Near each end of a drone's rotor boom, this piece ties the thin lower shell to the 20 mm square tube inside it and takes two screws that hold the removable cover. With the shells' level joint and the centreline as datum, the lower shell is 40.6 mm wide inside at the joint and 20.3 mm deep, with sides leaning in 2 degrees and 12.3 mm corners, and the tube's centre is 8 mm down, turned 3 degrees. The cover mirrors the lower shell and its own rib ends 4.5 mm above the joint, motor leads and cooling air pass above that, and 2.2 x 9.5 mm tapping screws come up from below, 14.5 mm either side; the load is about 5 N of downwash, and 400 are needed a year.

The piece fills an odd space between a rounded shell and a tilted tube, so I print it in PA12, with 0.1 mm glue gaps to both. It closes all the way round the tube, with about 1.4 mm of wall at the thinnest place. Its top is level at 4.5 mm, where the cover's rib lands, and leaves the space above free for leads and air.

The screws are short, so their heads must sit high. A 5 mm bore runs up from below and stops 3 mm under the top; a 2.6 mm hole goes on through. That leaves 6.5 mm of screw for the cover's rib. The thickness of 8 mm follows from the bore: 1.5 mm of nylon remains in front of it and behind. The bores lie between the tube and the outer wall, so screws never touch the tube.

The part in CadQuery (millimetres):

```python
"""Boom bulkhead, drawn lying flat: x runs across from the centreline, y up from the shells' joint, z along the boom."""

import math
import cadquery as cq

SIDES = (1, -1)  # right, left
BOND = 0.1
BOOM_SIZE, BOOM_R, BOOM_WALL, BOOM_DRAFT = 42, 13, 0.72, 2
CANT = 3  # the rotors lean outward, for yaw authority
BOOM_TUBE = 20
BOOM_TUBE_Z = -8
FRONT_BOLT = (14.5, 35)
BULKHEAD_T = 8
BULKHEAD_TOP, BULKHEAD_GRIP = 4.5, 3  # the upper shell is a cover, screwed to the bulkheads from below


def boom_section(inset):
    """A flat piece, half above and half below z = 0."""
    half = BOOM_SIZE / 2 - inset
    draft = math.tan(math.radians(BOOM_DRAFT))
    bottom = half * (1 - draft)
    top = half - BULKHEAD_TOP * draft
    return (
        cq.Workplane("XY")
        .polyline([
            (half, 0), (top, BULKHEAD_TOP), (-top, BULKHEAD_TOP),
            (-half, 0), (-bottom, -half), (bottom, -half),
        ])
        .close()
        .extrude(BULKHEAD_T / 2, both=True)
        .edges("|Z and <Y")
        .fillet(BOOM_R - inset)
    )


def tube_way():
    return (
        cq.Workplane("XY")
        .box(BOOM_TUBE + 2 * BOND, BOOM_TUBE + 2 * BOND, 2 * BULKHEAD_T)
        .rotate((0, 0, 0), (0, 0, 1), -CANT)
        .translate((0, BOOM_TUBE_Z, 0))
    )


bulkhead = (
    boom_section(BOOM_WALL + BOND)
    .cut(tube_way())
    .copyWorkplane(cq.Workplane("XZ", origin=(0, -BOOM_SIZE / 2, 0)))
    .pushPoints([(way * FRONT_BOLT[0], 0) for way in SIDES])
    .cboreHole(2 * 1.3, 2 * 2.5, BOOM_SIZE / 2 + BULKHEAD_TOP - BULKHEAD_GRIP)
)

result = bulkhead
```
